A quadcopter's nose camera sits in a two-part head that the user tilts by finger, from level to straight down. This is the rear part; 100,000 a year. Datum: the tilt axis is x, y is up, z toward the lens, head level; mm.

The front part meets it at z 0 with an outline of 24 x 16.6. It carries the front halves of two 4 mm pivots, which end at x ±17.3, and takes 1.4 x 6 screws from behind at (±9.1, 0), in holes 4.6 deep.

The yoke's cheeks begin at x ±12.6, and its crossbar 10.6 behind the axis. From x ±15.3 outward it offers two stops: for level, a shelf at y −1.5, z −2.8 to −4.5; for straight down, a wall facing rearward at z 1.5, from y 2.4 up.

A 9 mm wide ribbon leaves to the rear. A finger may press 5 N at the lens, 10 from the axis, against either stop.

Turning room shapes the back. A square box 8.5 mm deep would reach nearly 12 mm from the axis and hit the crossbar. With its rear edges rounded to 4.5 mm it reaches 10.3 mm and passes with 0.3 mm to spare.

The part is an ABS shell with 1.1 mm walls, split from the front part through the pivots. Each half therefore moulds half a pivot in a straight pull, with no slide.

Behind each pivot's end a lug runs from z −1.1 to −4.5, 3 mm high. Level, it rests on the yoke's shelf; a quarter turn later its other face meets the wall. A finger's 5 N × 10 mm puts about 7 N on each of the two lugs.

Posts round the screws stand on the parting and keep the shell from being squeezed. The heads are sunk to z −2, so 4 mm of thread reaches the front part. A window, 12 x 3 mm, just above the axis lets the ribbon out.

The part in build123d (millimetres):

```python
"""Camera head back."""

import math
from build123d import *

def both(x, y):
    """A place on the left and its twin on the right."""
    return [(x, y), (-x, y)]


THIN = 1.1  # wall
DRAFT = 1
RIB_DRAFT = 0.6
SMALL_CLEAR = 1.6
SMALL_HEAD = 3
HEAD_HALF, HEAD_R, HEAD_BACK, HEAD_CORNER = 12, 8.3, 8.5, 4
HEAD_SCREW_X = 9.1
TRUNNION_D, TRUNNION_END, STOP_LUG = 4, 17.3, (15.8, 4.5, 1.5)
RIBBON_WINDOW = (12, 3)  # in the head's back; it passes the ribbon's 9 mm tail


def tan(degrees):
    return math.tan(math.radians(degrees))


def peg(at, root, tip, d, draft=RIB_DRAFT):
    """A drafted boss or cored hole along z, d across at its tip."""
    base = Plane((*at, root), z_dir=(0, 0, math.copysign(1, tip - root)))
    if not draft:
        return Solid.make_cylinder(d / 2, abs(tip - root), base)
    return Solid.make_cone(d / 2 + abs(tip - root) * tan(draft), d / 2, abs(tip - root), base)


def bore(at, z0, z1, d):
    """A short hole or post along z, without draft."""
    return peg(at, z0, z1, d, 0)


def inward(points, by):
    """An anticlockwise outline with every side moved inward."""
    out = []
    for a, b, c in zip(points[-1:] + points[:-1], points, points[1:] + points[:1]):
        m, n = (Vector(p[1] - q[1], q[0] - p[0]).normalized() for p, q in ((a, b), (b, c)))
        out.append(tuple(Vector(b) + (m + n) * (by / (1 + m.dot(n))))[:2])
    return out


def flat(points, z, radius=0):
    face = Face(Wire.make_polygon([(x, y, z) for x, y in points]))
    return face.fillet_2d(radius, face.vertices()) if radius else face


def slab(points, root, tip, draft=DRAFT, radius=0):
    """A prism along z on an anticlockwise outline at its root, narrowing toward its tip."""
    if not draft:
        return Solid.extrude(flat(points, root, radius), (0, 0, tip - root))
    if radius:
        lean = abs(tip - root) * tan(draft)
        return Solid.make_loft([flat(points, root, radius).outer_wire(), flat(inward(points, lean), tip, max(radius - lean, 0.3)).outer_wire()], ruled=True)
    return Solid.extrude_taper(flat(points if tip > root else points[::-1], root), (0, 0, tip - root), draft)


def oblong(x0, x1, y0, y1):
    (x0, x1), (y0, y1) = sorted((x0, x1)), sorted((y0, y1))
    return [(x0, y0), (x1, y0), (x1, y1), (x0, y1)]


def brick(x0, x1, y0, y1, z0, z1, radius=0):
    return slab(oblong(x0, x1, y0, y1), z0, z1, 0, radius)


def twins(*shapes):
    """Features of the left side with their mirror images."""
    return [*shapes, *(s.mirror(Plane.YZ) for s in shapes)]


def head_back_form(inset=0):
    with BuildPart() as back:
        add(slab(inward(oblong(-HEAD_HALF, HEAD_HALF, -HEAD_R, HEAD_R), inset), bool(inset), inset - HEAD_BACK, DRAFT, 2 - inset))
        with BuildSketch(Plane.YZ):
            with Locations((0, 2)):
                RectangleRounded(2 * (HEAD_R + 0.2 - inset), 2 * (HEAD_BACK + 2.2 - inset), HEAD_CORNER + 0.5 - inset)
        extrude(amount=HEAD_HALF + 1, both=True, mode=Mode.INTERSECT)
    return back.part


def trunnions(side):
    pin = Solid.make_cylinder(TRUNNION_D / 2, TRUNNION_END - HEAD_HALF + 0.6, Plane((HEAD_HALF - 0.6, 0, 0), z_dir=(1, 0, 0)))
    pin = pin.chamfer(0.3, None, pin.edges().group_by(Axis.X)[-1])
    return twins(pin & brick(0, 30, -5, 5, 0, side * 5))


x0, reach, half = STOP_LUG
with BuildPart() as back:
    add(head_back_form())
    add(head_back_form(THIN), mode=Mode.SUBTRACT)
    add(trunnions(-1))
    add(twins(brick(x0, TRUNNION_END - 0.3, -half, half, -reach, -1.1)))  # stop lugs
    for at in both(HEAD_SCREW_X, 0):
        add(peg(at, 0.5 - HEAD_BACK, 0, SMALL_HEAD + 2.1))
        add([peg(at, -HEAD_BACK - 0.1, -2, SMALL_HEAD), bore(at, -3, 0, SMALL_CLEAR)], mode=Mode.SUBTRACT)
    add(brick(-RIBBON_WINDOW[0] / 2, RIBBON_WINDOW[0] / 2, 0.5, 0.5 + RIBBON_WINDOW[1], -HEAD_BACK - 1, -HEAD_BACK + 2, 0.5), mode=Mode.SUBTRACT)

result = back.part
```
